- In a pillar drill's table lift, this part takes the drive from a worm and climbs a rack. Datum: its own axis, which is level.
- Worm: above, its axis 25.56 mm up and square to the datum. Single start, right-hand, 9 mm pitch radius, 4.73 mm lead, lead angle 4.8 degrees.
- Rack: upright, its pitch line 16.56 mm to the left. Module 1.5, 20 degree pressure angle, 14 mm wide, teeth set over by 4.8 degrees.
- Pin: fixed, 7.98 mm across.
- Room: a slot 16 mm wide, with 19 mm of radius. The part enters through a 60 mm bore.
- Load: 300 N at the rack, from the table with a 20 kg workpiece. Turning is slow, by hand.
- Greased, with some chips. 5,000 a year.

Worm and rack have the same pitch, so one gear can serve both. It has 22 teeth of module 1.5, which give the 16.56 mm pitch radius between the rack's pitch line and the axis.

The teeth have a right-hand helix of 4.8 degrees, equal to the worm's lead angle, so they line up with its thread. They are straight along the helix. A hollowed worm wheel would touch the worm over a larger area, but could not roll along a rack. Straight teeth also let the gear float 1 mm each way in its slot.

At 14 mm wide, the gear covers the rack's full width. Rack load bends a tooth with about 300 / (14 x 1.5 x 0.33) = 43 MPa, which is low for C45. The blank is turned and hobbed, then hardened and tempered against wear. The bore is ground to 8.1 mm and runs directly on the pin with 0.12 mm of play, as the speed is too low to need a bearing.

The model, in FreeCAD:

```python
"""Lift gear. Its axis, level in the drill, is drawn upright along z; the origin is at the middle of its width."""

import math
import FreeCAD as App
import Part
from FreeCAD import Vector

MODULE, PRESSURE_ANGLE, BACKLASH = 1.5, 20, 0.15
HELIX = 4.8
GEAR_TEETH = 22
GEAR_W = 14
GEAR_BORE = 8.1
LIFT_PITCH = math.pi * MODULE / math.cos(math.radians(HELIX))
GEAR_R = GEAR_TEETH * LIFT_PITCH / (2 * math.pi)


def sin(degrees):
    return math.sin(math.radians(degrees))


def cos(degrees):
    return math.cos(math.radians(degrees))


def tan(degrees):
    return math.tan(math.radians(degrees))


def gear_outline(teeth, r):
    """Involute teeth on a pitch radius r, one of them pointing along +x."""
    base, root, tip = r * cos(PRESSURE_ANGLE), r - 1.25 * MODULE, r + MODULE
    involute = lambda radius: math.degrees(math.sqrt((radius / base) ** 2 - 1) - math.acos(base / radius))
    half = lambda radius: 90 / teeth - math.degrees(BACKLASH / 2 / r) + involute(r) - involute(max(radius, base))
    polar = lambda radius, angle: Vector(radius * cos(angle), radius * sin(angle), 0)
    edges = []
    for k in range(teeth):
        middle, pitch = 360 * k / teeth, 360 / teeth
        for side in (-1, 1):
            edges.append(Part.makeLine(polar(root, middle + side * half(root)), polar(base, middle + side * half(base))))
            edges.append(Part.Arc(*[polar(radius, middle + side * half(radius)) for radius in (base, r + 0.2, tip)]).toShape())
        edges.append(Part.Arc(*[polar(tip, middle + f * half(tip)) for f in (-1, 0, 1)]).toShape())
        edges.append(Part.Arc(*[polar(root, middle + a) for a in (half(root), pitch / 2, pitch - half(root))]).toShape())
    return Part.Wire(Part.sortEdges(edges)[0])


twist = math.degrees(GEAR_W * tan(HELIX) / GEAR_R)

# the outline runs up the axis and turns with the helix
axis = Part.Wire(Part.makeLine(Vector(0, 0, 0), Vector(0, 0, GEAR_W)))
helix = Part.Wire(Part.makeHelix(GEAR_W * 360 / twist, GEAR_W, GEAR_R).Edges)
sweep = Part.BRepOffsetAPI.MakePipeShell(axis)
sweep.setAuxiliarySpine(helix, True, False)
sweep.add(gear_outline(GEAR_TEETH, GEAR_R))
sweep.build()
sweep.makeSolid()
gear = sweep.shape()
gear.Placement = App.Placement(Vector(0, 0, -GEAR_W / 2), App.Rotation(Vector(0, 0, 1), -twist / 2))

gear = gear.cut(Part.makeCylinder(GEAR_BORE / 2, GEAR_W, Vector(0, 0, -GEAR_W / 2)))

result = gear
Part.show(result)
```
